A tile gripper sights the corners of its tile with cameras that hang well outside its hub. Please design the arm that carries one camera; we need 400 a year.

All distances run outward from the gripper's vertical axis. The hub offers a flat top face, 44 mm wide, which ends at 145 mm and has M6 threads at 104 and 132. A round tool flange of 50 mm radius stands on the same face. The camera with its hood weighs about 0.5 kg and hangs under the arm at 507 mm, on two M4 screws at 497 and 517. A cable guide sits on the arm at 330 mm and needs one M4 thread.

The picture must not wander, so keep the sag under the camera's weight below 0.3 mm. The gripper vibrates while it beds a tile.

Stiffness decides here, since the load is only 5 N. A flat bar of 6061, 30 × 15 mm, overhangs the hub by 507 − 145 = 362 mm. It sags 5 × 362³ / (3 × 69,000 × 8,440) = 0.14 mm under the camera, half of what is allowed.

A plain bar needs only sawing and drilling. A tube would be lighter, but it would crush under the screws or need inserts.

The bar runs from 89 to 542 mm. Its inner end stays 39 mm clear of the tool flange, and its outer end covers the camera's screws with 25 mm to spare. Two M6 screws in line, 28 mm apart, hold it by friction. Until they are tight, their 6.6 mm holes let it turn by 0.6 / 28, or 1.2° either way, which is 8 mm at the camera. So calibrate the camera once the bar is screwed down, and again whenever it has been loosened. The camera's holes are plain 4.5 mm, because its screws come from above. Only the cable guide's hole is tapped. All five screws go in with medium thread locker, because the gripper vibrates.

CAD program (FreeCAD, mm):

```python
"""Outrigger."""

import FreeCAD as App
import Part
from FreeCAD import Vector

CLEAR = {3: 3.4, 4: 4.5, 5: 5.5, 6: 6.6, 8: 9, 10: 11, 12: 13.5}
OUTRIGGER_W, OUTRIGGER_T, OUTRIGGER_SCREWS, CAMERA_REACH, SLEEVE_AT = 30, 15, (104, 132), 507, 330
CAMERA_SCREWS = [(-10, 0), (10, 0)]


def block(x, y, z):
    """A block between two values on each axis."""
    return Part.makeBox(x[1] - x[0], y[1] - y[0], z[1] - z[0], Vector(x[0], y[0], z[0]))


def span(width, middle=0):
    return middle - width / 2, middle + width / 2


def drill(shape, z, spots, d, depth):
    """Holes that go down from the level z."""
    return shape.cut([Part.makeCylinder(d / 2, depth, Vector(x, y, z), Vector(0, 0, -1)) for x, y in spots])


OUTRIGGER_ENDS = (OUTRIGGER_SCREWS[0] - 15, CAMERA_REACH + 35)

bar = block(OUTRIGGER_ENDS, span(OUTRIGGER_W), (0, OUTRIGGER_T))
bar = drill(bar, OUTRIGGER_T, [(r, 0) for r in OUTRIGGER_SCREWS], CLEAR[6], OUTRIGGER_T)
bar = drill(bar, OUTRIGGER_T, [(CAMERA_REACH + x, 0) for x, _ in CAMERA_SCREWS], CLEAR[4], OUTRIGGER_T)
bar = drill(bar, OUTRIGGER_T, [(SLEEVE_AT, 0)], 4, OUTRIGGER_T)

result = bar
Part.show(result)
```
